The camera mast of our robot folds back by 80 degrees and is held by friction. This piece is its lower end.

Origin on the pivot axis, at the friction washer's outer face; the axis points outward.
- Washer: 16 mm bore, 42 mm outside.
- A fixed spigot of 15.95 mm stands 12 mm into our piece, with an M8 thread for the clamping screw. The screw has a 16 mm washer outside.
- A fixed 6 mm stop pin, 15 mm from the axis, stands 3 mm proud. It lies 40 degrees behind vertical; the mast goes from upright to 80 degrees back and must stop there both ways.
- Mast tube: 32 mm outside, 28 inside, starting 50 mm from the axis.

Mast and head weigh 3.4 kg with their centre 0.5 m up. Allow 5 g: 83 N m at the pivot. Outdoors, 25 a year.

I need a flat friction face, a pivot bore and a tube joint at right angles to it. That is a milled block of 6061.

The eye is 42 mm round, like the washer, and 34 mm wide. Its long edges are rounded by 8 mm, which leaves a band 26 mm wide to bear on the washer. A 16 mm bore 13 mm deep runs on the spigot with 1 mm to spare at its end, so the screw clamps the washer and not the spigot. A 9 mm hole carries on for the M8.

The M8 is a zinc-plated screw of class 8.8, tightened to 25 N m with a torque wrench, also whenever it has been loosened. It then clamps with 15.6 kN. At a friction of 0.35 and a mean radius of 14.4 mm the lining holds 79 N m, and the small washer adds 13: 92 N m against 83. At 15 N m the screw would clamp with only 9.4 kN and hold 55 N m, and the mast would slip at 3.3 g. Linings vary, and below a friction of 0.31 the grip is short again, so each mast must also stand a pull of 167 N at 0.5 m before it is used.

The stop is an arc slot in the same face, 6.2 mm wide and 3.5 mm deep. Its centre line runs 40 degrees to each side of the tube's axis, which gives the 80 degrees.

The tube is bonded over a hollow spigot of 27.85 mm, 40 mm long, with 0.15 mm for glue. A 22 mm bore lightens it. At the tube's start the moment is 167 N × 0.45 m = 75 N m, or 58 MPa in the spigot alone.

The part in build123d (millimetres):

```python
"""Boom foot, the lower end of the mast. Origin on the pivot axis, in the middle of the foot's width: the washer's face is at x = -17. x points outward, z up the tube."""

import math
from build123d import *

X, Y, Z = Vector(1, 0, 0), Vector(0, 1, 0), Vector(0, 0, 1)  # x: the robot's left; y: its tail
CUT = Mode.SUBTRACT


def polar(radius, degrees):
    return radius * math.cos(math.radians(degrees)), radius * math.sin(math.radians(degrees))


LEAD_IN = 0.4
GLUE = 0.15  # play of bonded seats
CLEARANCE = {2.5: 2.9, 3: 3.4, 4: 4.5, 5: 5.5, 6: 6.6, 8: 9}
SPIGOT = 40
BOOM_FOOT_WIDTH = 34
BOOM_TUBE_SPAN = (50, 345)
STOP_DEPTH = 3.5
BOOM_FOLD = 80
FOOT_STOP = 15
FOOT_PIN = 6


def spot(at, z_dir=Z, x_dir=None):
    """A place from its origin and the ways its z and x point."""
    z_dir = Vector(z_dir)
    return Plane(at, x_dir=x_dir if x_dir is not None else (Y if abs(z_dir.X) > 0.5 and abs(z_dir.Y) < 1e-9 else X if abs(z_dir.X) < 1e-9 else z_dir.cross(Z)), z_dir=z_dir).location


def span(x0, x1, y0, y1, radius=0, mode=Mode.ADD):
    """A rectangle from its edges."""
    with Locations(((x0 + x1) / 2, (y0 + y1) / 2)):
        if radius:
            RectangleRounded(abs(x1 - x0), abs(y1 - y0), radius, mode=mode)
        else:
            Rectangle(abs(x1 - x0), abs(y1 - y0), mode=mode)


def block(x0, x1, y0, y1, z0, z1, radius=0, mode=Mode.ADD):
    with BuildSketch(Plane.XY.offset(min(z0, z1))) as plan:
        span(x0, x1, y0, y1, radius)
    extrude(plan.sketch, abs(z1 - z0), mode=mode)


def lathe(points):
    """The solid of a half section, given as (radius, z)."""
    return Solid.revolve(Face(Wire.make_polygon([(r, 0, z) for r, z in points])), 360, Axis.Z)


def boss(at, way, diameter, height, lead_in=0):
    r = diameter / 2
    tip = [(r, height - lead_in), (r - lead_in, height)] if lead_in else [(r, height)]
    add(spot(at, way) * lathe([(0, 0), (r, 0), *tip, (0, height)]))


def holes(points, into, steps):
    """Stepped holes: steps are (diameter, depth) from the mouth inward."""
    cutter = lathe([(0, 0), *((d / 2, depth) for d, depth in steps), (0, steps[-1][1])])
    add([spot(p, into) * cutter for p in points], mode=CUT)


def drill(points, into, diameter, depth):
    holes(points, into, [(diameter, 0), (diameter, depth)])


def seat(points, into, diameter, depth):
    """A bore with a lead-in."""
    holes(points, into, [(diameter + 2 * LEAD_IN, 0), (diameter, LEAD_IN), (diameter, depth)])


def eye_block(width, depth, length, spigot, bore):
    """A round-ended block about the x axis, with a hollow spigot for a bonded tube."""
    with BuildSketch(Plane.YZ) as side:
        Circle(depth / 2)
        span(-depth / 2, depth / 2, 0, length)
    extrude(side.sketch, width / 2, both=True)
    block(-width / 2, width / 2, -depth / 2, depth / 2, -depth, length, 8, Mode.INTERSECT)
    boss((0, 0, length), Z, spigot - GLUE, SPIGOT, LEAD_IN)
    drill([(0, 0, length + SPIGOT)], -Z, bore, length + 20)


def stop_slot(x, radius, pin, start):
    """The arc in which a stop pin runs while the boom folds."""
    with BuildSketch(Plane.YZ.offset(x)) as slot:
        SlotArc(Edge.make_three_point_arc(*(polar(radius, start + k * BOOM_FOLD / 2) for k in range(3))), pin + 0.2)
    extrude(slot.sketch, STOP_DEPTH, mode=CUT)


with BuildPart() as foot:
    eye_block(BOOM_FOOT_WIDTH, 42, BOOM_TUBE_SPAN[0], 28, 22)
    seat([(-BOOM_FOOT_WIDTH / 2, 0, 0)], X, 16, 13)
    drill([(-BOOM_FOOT_WIDTH / 2, 0, 0)], X, CLEARANCE[8], BOOM_FOOT_WIDTH)  # for the M8 of class 8.8; at 25 N m the foot holds 92 N m
    stop_slot(-BOOM_FOOT_WIDTH / 2, FOOT_STOP, FOOT_PIN, 90 - BOOM_FOLD / 2)

result = foot.part
```
